Inside the base of a small teaching arm, one servo stands upright and turns everything above. We need the piece that holds it.

Take the turning axis as x = y = 0, x rearward. The servo's output is on that axis. Its case, 40.4 × 20 mm, is centred at x = 10.1 and hangs down past your part. Its ears rest on top through rubber grommets, with four M3 holes on 49.5 × 10 mm about the same centre.

Your part is clamped between four pillars below and four standoffs above, joined by M3 studs at x = −22 and 16, y = ±26. The housing leaves x from −37 to 47 and y to ±32.8. Three servo leads come down through this level at x = 38 to 46, y = −24 to −16, and must not rub.

The servo stalls at 0.39 N·m. Dry indoor use; 400 a year.

The load is small. At stall each ear screw takes 0.39 / (4 × 0.0252) = 3.9 N, so a flat plate will do and nothing needs bending. It is 1.2 mm steel, laser cut, and zinc plated against rust since nobody sees it.

A 40.9 × 20.5 mm window passes the case with 0.25 mm each side. The ear holes are 4.2 mm for clinch nuts underneath, so the servo is screwed down from above without a spanner. Their centres are 24.75 − 20.45 = 4.3 mm from the window's ends, 0.5 mm less than the 4.8 mm that M3 clinch nuts ask for, and the edge could bulge toward the case. Even a window with no gap round the case would leave only 24.75 − 20.2 = 4.55 mm, so the nuts are pressed in with a 40.8 × 20.4 mm steel block in the window. It stops the edges while the case still has (40.8 − 40.4) / 2 = 0.2 mm at each end. Four 3.4 mm holes take the studs.

The plate is 63 mm wide where the studs need it, from x = −28 to 22. Behind that only the rear ear screws need metal, so it narrows to 30 mm and ends at x = 42. Its edge is then at y = −15, clear of the leads. Corners are rounded to 2 mm.

The model, in CadQuery:

```python
"""Servo deck."""

import cadquery as cq

NEAR, FAR = -1, 1
SIDES = (NEAR, FAR)
STEEL = 1.2
CORNER = 2
M3_CLEAR = 3.4
CLINCH_HOLE = 4.2  # press the nuts in with a 40.8 x 20.4 steel block in the window
SERVO_LENGTH, SERVO_WIDTH = 40.4, 20
SERVO_MIDDLE = -10.1
SERVO_HOLES = [(SERVO_MIDDLE + x * 49.5 / 2, y * 5) for x in SIDES for y in SIDES]
SERVO_WINDOW = (SERVO_LENGTH + 0.5, SERVO_WIDTH + 0.5)
PILLARS = [(x, y * 26) for x in (-22, 16) for y in SIDES]
DECK_FRONT, DECK_STEP, DECK_REAR = -28, 22, 42
BOARD_HALF = 31.5

deck = (
    cq.Workplane("XY")
    .polyline(
        [
            (DECK_FRONT, -BOARD_HALF),
            (DECK_STEP, -BOARD_HALF),
            (DECK_STEP, -SERVO_WIDTH * 0.75),
            (DECK_REAR, -SERVO_WIDTH * 0.75),
            (DECK_REAR, SERVO_WIDTH * 0.75),
            (DECK_STEP, SERVO_WIDTH * 0.75),
            (DECK_STEP, BOARD_HALF),
            (DECK_FRONT, BOARD_HALF),
        ]
    )
    .close()
    .extrude(STEEL)
    .edges("|Z")
    .fillet(CORNER)
    .faces(">Z")
    .workplane(origin=(0, 0, 0))
    .moveTo(-SERVO_MIDDLE, 0)
    .rect(*SERVO_WINDOW)
    .cutThruAll()
    .pushPoints([(-x, y) for x, y in SERVO_HOLES])
    .hole(CLINCH_HOLE)
    .pushPoints(PILLARS)
    .hole(M3_CLEAR)
)

result = deck
```
